- Forearm half of a wrist-driven prosthetic hand. It hinges to the palm and carries the cord adjuster and strap. 30 a year; sweat.
- Datum: middle of the wrist axis, X to the fingers, Y along the axis, Z up; mm.
- Palm ears: inner faces y ±37, outer ±42. Pivot posts: barrel 5 × 9, centred at y ±37.7, heads 9.5.
- Room for the lined forearm: 64 wide at the wrist, 66.6 at x −48, 73 at x −112. Its back is at z 24 at x −48, falling 6.5° rearward.
- Two palm lugs press rearward, 17° down, at x −22.5, z 36.2, y ±5.5 to ±11.8: 102 N each.
- Adjuster block: 28 long, 34 wide, dovetail foot 37.2 wide and 2.8 high. Front end 29 behind x −48 along the back; floor 2.4 above the forearm room. Pins 30 wide reach 21 ahead. Pull: 80 N forward.
- Removable keeper behind it: 3.4 thick, with a ramped notch 3.8 wide.
- Strap: 13 wide, at x −99.

The part is a thin arch round a forearm, with two arms in bending. At 30 a year I print it in ABS, standing on its rim, so that the layers run along the arms. The wrist bores are drilled afterwards to 5.1 mm.

The arms fill the space from the forearm room to 0.4 mm short of the ears, which makes them 4.6 mm thick. The rims of the inner post heads are sunk into them.

Each stop load lands on a buttress face of 5.7 × 4.8 mm: 102 N on about 27 mm² is 4 MPa. The buttress tapers back over 24 mm into the shell.

The dovetail is open to the rear. In front it ends in a shoulder on each side of the pins' way, and the cords pull the block against these. A tongue cut in the 2.4 mm floor, 8 mm wide, carries a 0.7 mm barb 17 mm from its root. Pressing it down strains the root by 1.5 × 2.4 × 0.7 / 17² = 0.9 %, which ABS stands. Windows in the floor let the liner breathe.

The part in CadQuery (millimetres):

```python
"""Gauntlet."""

import math
import cadquery as cq

PALM_L = 84  # wrist axis to knuckle axis
HEAD_SEAT_D = 10
WRIST_POST_L = 9
END_PLAY = 0.4  # a barrel is longer than its stack, so tightening cannot clamp a joint
SIDE_PLAY, SWING_PLAY, LEAD_IN = 0.4, 0.5, 0.4
FINGER_R = 7
LUG_R = FINGER_R + SWING_PLAY
RIM_Z = -LUG_R
EDGE_R = 1.5
EAR_OUT = 42
EAR_T = 5
ARM_OUT, ARM_IN = EAR_OUT - EAR_T - SIDE_PLAY, 32
WRIST_Y = EAR_OUT + END_PLAY / 2 - WRIST_POST_L / 2  # the middle of each wrist post; the rim of its head is sunk in the arm
ARM_L, ARM_BORE_D = 22, 5.1
GAUNTLET_L = 112
GAUNTLET_ROWS = [(-GAUNTLET_L, 39.5, 25, 2.1), (-90, 38.5, 28, 2.15), (-68, 37.4, 29.5, 2.3), (-47, 36.2, 30.2, 2.48), (-25, 35.7, 34, 2.75), (-3, 35.8, 40, 2.95)]
GAUNTLET_FRONT = [(-7, RIM_Z - 1), (-7, 8), (-16, 21), (-24, 31), (-27, 48)]
BACK_AT, BACK_SLOPE, BACK_FLARE = (-48, 0, 24), 6.5, 3  # the inside of the back, behind the waist
ARM_ROOM_HALF, ARM_ROOM_R, MOUTH_TOP = 33.3, 24, 36.5
STRAP_SLOTS, STRAP_SLOT_Z, STRAP_SLOT_W = [(-53, 19, 1.9), (-70.5, 9, 1), (-92.5, 27, 1)], -0.5, 4  # (x, length, corner radius)
SIDE_VENT_AT, SIDE_VENT_TILT, SIDE_VENT, SIDE_VENT_PITCH = (-71, 34, 8.5), 25, (8, 3.5), 10.5
BED_T, BED_H, SKIN_EDGE_R = 2.4, 13, 0.8
STOP_AT, STOP_TILT, STOP_EDGE_R = (-22.5, 0, 36.2), 17, 1  # the middle of the faces on the gauntlet, and the slope of the thrust
STOP_BUTTRESS = [(0, 5.8, 11.5, -2.4, 2.4), (-4, 5.8, 11, -4.4, 2.4), (-24, 6.4, 8.6, -3.4, -1.2)]
BLOCK_FRONT = -29
BLOCK_L = 28
BLOCK_W = 34
DOVETAIL_OUT, DOVETAIL_LAND, DOVETAIL_H, SLIDE_PLAY = 1.6, 1.2, 2.8, 0.25
KEEPER_T = 3.4
CATCH_L, CATCH_W, CATCH_SLIT, BARB_W, BARB_H = 17, 8, 1, 3, 0.7
RAIL_Y, RAIL_R, RAIL_L = 18.2, 3.4, 40
BED_WINDOWS, BED_WINDOW_W, BED_WINDOW_SPAN = [(12, 19, 2), (38, 22, 3)], 7.5, 23  # under the block and the pins: (ahead of the block's rear, length, how many)
TROUGH_R, TROUGH = 3, [(-1, 0.2, 32), (24, 0.2, 32), (64, 5.8, 36)]  # (ahead of the block, floor, width)
BACK = cq.Location(BACK_AT, (0, 1, 0), -BACK_SLOPE)
BLOCK = BACK * cq.Location((BLOCK_FRONT - BLOCK_L, 0, BED_T))
STOP = cq.Location(STOP_AT, (0, 1, 0), -STOP_TILT)


def arch_points(half, base, top, fullness, count=14):
    """Points of half a superellipse, from one foot over the top to the other."""
    points = []
    for k in range(count + 1):
        c, s = math.cos(k * math.pi / count), math.sin(k * math.pi / count)
        r = (abs(c) ** fullness + abs(s) ** fullness) ** (-1 / fullness)
        points.append((half * r * c, base + (top - base) * r * s))
    return points


def dome(rows, base=RIM_Z - 1):
    """A smooth solid through arches that spring from the level base, cut off at the rim."""
    arches = []
    for x, half, top, fullness in rows:
        points = arch_points(half, base, top, fullness)
        arch = cq.Workplane("YZ", origin=(x, 0, 0)).spline(points, parameters=list(range(len(points)))).close()
        arches.append(arch.val())
    below = cq.Workplane("XY", origin=(0, 0, RIM_Z)).rect(4 * GAUNTLET_L, 4 * GAUNTLET_L).extrude(-10)
    return cq.Workplane(obj=cq.Solid.makeLoft(arches)).cut(below)


def vault(half, radius, depth=70):
    """The section of a room for the limb: a flat top through the origin, round shoulders, upright sides."""
    return (
        cq.Workplane("YZ")
        .moveTo(-half, -depth)
        .lineTo(half, -depth)
        .lineTo(half, -radius)
        .tangentArcPoint((-radius, radius))
        .lineTo(radius - half, 0)
        .tangentArcPoint((-radius, -radius))
        .close()
        .val()
    )


def rounded_section(x, y0, y1, z0, z1, r):
    """A rectangle with round corners, square to the X axis."""
    return (
        cq.Workplane("YZ", origin=(x, 0, 0))
        .moveTo(y0 + r, z0)
        .lineTo(y1 - r, z0)
        .tangentArcPoint((r, r))
        .lineTo(y1, z1 - r)
        .tangentArcPoint((-r, r))
        .lineTo(y0 + r, z1)
        .tangentArcPoint((-r, -r))
        .lineTo(y0, z0 + r)
        .tangentArcPoint((r, -r))
        .close()
        .val()
    )


def pivot_bore(post_l, d):
    """The bore along Y for a binding post, with a seat for each head and a lead-in under it."""
    seat = (post_l - END_PLAY) / 2
    half = [(d / 2, seat - LEAD_IN), (d / 2 + LEAD_IN, seat), (HEAD_SEAT_D / 2, seat), (HEAD_SEAT_D / 2, seat + 6), (0, seat + 6)]
    return cq.Workplane("XY").polyline([(r, -y) for r, y in half[::-1]] + half).close().revolve(360, (0, 0), (0, 1))


def stop_jaws(rows):
    """One half of the wrist's stop: a pair of tapering struts along X, with their faces at the origin."""
    sections = [rounded_section(*row, STOP_EDGE_R) for row in rows]
    return cq.Workplane(obj=cq.Solid.makeLoft(sections, True)).mirror("XZ", union=True)


def by_skin(edge):
    """Rear edge, front edge and rim lie by the skin."""
    box = edge.BoundingBox()
    return box.xmax < 1 - GAUNTLET_L or box.xmin > GAUNTLET_FRONT[-1][0] - 1 or box.zmax < RIM_Z + 0.1


# for the forearm
run = GAUNTLET_L + BACK_AT[0] + 10
sections = [
    vault(ARM_ROOM_HALF + run * math.tan(math.radians(BACK_FLARE)), ARM_ROOM_R).moved(BACK * cq.Location((-run, 0, 0))),
    vault(ARM_ROOM_HALF, ARM_ROOM_R).moved(BACK),
    vault(ARM_IN, ARM_ROOM_R).moved(cq.Location((0, 0, MOUTH_TOP))),
]
room = cq.Solid.makeLoft(sections, True)

# they carry the dovetail's lips
rails = (
    cq.Workplane("YZ", origin=((BLOCK_L - RAIL_L) / 2, 0, 0))
    .pushPoints([(-RAIL_Y, 0.2), (RAIL_Y, 0.2)])
    .circle(RAIL_R)
    .extrude(RAIL_L)
    .edges("%CIRCLE")
    .fillet(RAIL_R - 0.6)
)

# three in each side, square to the wall
vents = (
    cq.Workplane(cq.Plane(cq.Location(SIDE_VENT_AT, (1, 0, 0), SIDE_VENT_TILT - 90)))
    .rarray(SIDE_VENT_PITCH, 1, 3, 1)
    .slot2D(*SIDE_VENT)
    .extrude(LUG_R, both=True)
    .mirror("XZ", union=True)
)

# the front edge sweeps back from the arms
front = (
    cq.Workplane("XZ")
    .spline(GAUNTLET_FRONT[1:])
    .lineTo(0, GAUNTLET_FRONT[-1][1])
    .lineTo(0, GAUNTLET_FRONT[0][1])
    .lineTo(*GAUNTLET_FRONT[0])
    .close()
    .extrude(PALM_L, both=True)
)

gauntlet = dome(GAUNTLET_ROWS).union(rails.val().moved(BLOCK)).cut(front).cut(room)
gauntlet = gauntlet.edges().filter(by_skin).fillet(SKIN_EDGE_R)

# wrist arms
arms = (
    cq.Workplane("XZ", origin=(0, -ARM_IN, 0))
    .moveTo(-ARM_L, RIM_Z)
    .lineTo(0, RIM_Z)
    .threePointArc((LUG_R, 0), (0, LUG_R))
    .lineTo(-ARM_L + 6, LUG_R)
    .close()
    .extrude(ARM_OUT - ARM_IN)
    .mirror("XZ", union=True)
)
gauntlet = gauntlet.union(arms)
wrist_bore = pivot_bore(WRIST_POST_L, ARM_BORE_D)
for side in (-1, 1):
    gauntlet = gauntlet.cut(wrist_bore.translate((0, side * WRIST_Y, 0)))

# strap slots
for x, length, radius in STRAP_SLOTS:
    slot = cq.Workplane("XY").box(length, 2 * PALM_L, STRAP_SLOT_W).edges("|Y").fillet(radius)
    gauntlet = gauntlet.cut(slot.translate((x, 0, STRAP_SLOT_Z)))
gauntlet = gauntlet.cut(vents)

# dovetail for the tensioner, open to the rear
half = BLOCK_W / 2 + SLIDE_PLAY
side = [(half + DOVETAIL_OUT, 0), (half + DOVETAIL_OUT, DOVETAIL_LAND), (half, DOVETAIL_H), (half, BED_H)]
bed = (
    cq.Workplane("YZ", origin=(BLOCK_L, 0, 0))
    .polyline(side + [(-y, z) for y, z in side[::-1]])
    .close()
    .extrude(-2 * BLOCK_L)
    .edges("|X")
    .edges(">Z")
    .fillet(EDGE_R)
)
gauntlet = gauntlet.cut(bed.val().moved(BLOCK))

# its lips end square behind the keeper
behind = (
    cq.Workplane("XY")
    .box(BLOCK_L, BLOCK_W + 2 * (DOVETAIL_OUT + SLIDE_PLAY + LEAD_IN), BED_H, centered=(False, True, False))
    .translate((-KEEPER_T - BLOCK_L, 0, 0))
)
gauntlet = gauntlet.cut(behind.val().moved(BLOCK))

# for the pins and tendons
trough = cq.Solid.makeLoft(
    [rounded_section(BLOCK_L + x, -width / 2, width / 2, z, z + BED_H, TROUGH_R) for x, z, width in TROUGH], True
)
gauntlet = gauntlet.cut(trough.moved(BLOCK))
gauntlet = gauntlet.union(stop_jaws(STOP_BUTTRESS).val().moved(STOP))

# the liner breathes through the tensioner's bed
for x, length, count in BED_WINDOWS:
    windows = (
        cq.Workplane("XY")
        .center(x, 0)
        .rarray(1, BED_WINDOW_SPAN / (count - 1), 1, count)
        .box(length, BED_WINDOW_W, 4 * BED_T)
        .edges("|Z")
        .fillet(TROUGH_R)
    )
    gauntlet = gauntlet.cut(windows.val().moved(BLOCK))

# the catch behind the block
slits = (
    cq.Workplane("XY")
    .center(-KEEPER_T, 0)
    .rarray(1, CATCH_W + CATCH_SLIT, 1, 2)
    .box(2 * CATCH_L, CATCH_SLIT, 4 * BED_T)
)
barb = (
    cq.Workplane("XZ", origin=(-KEEPER_T - SLIDE_PLAY, 0, 0))
    .polyline([(0, -1), (0, BARB_H), (-1, BARB_H), (-3, 0), (-3, -1)])
    .close()
    .extrude(BARB_W / 2, both=True)
)
gauntlet = gauntlet.cut(slits.val().moved(BLOCK)).union(barb.val().moved(BLOCK))

result = gauntlet
```
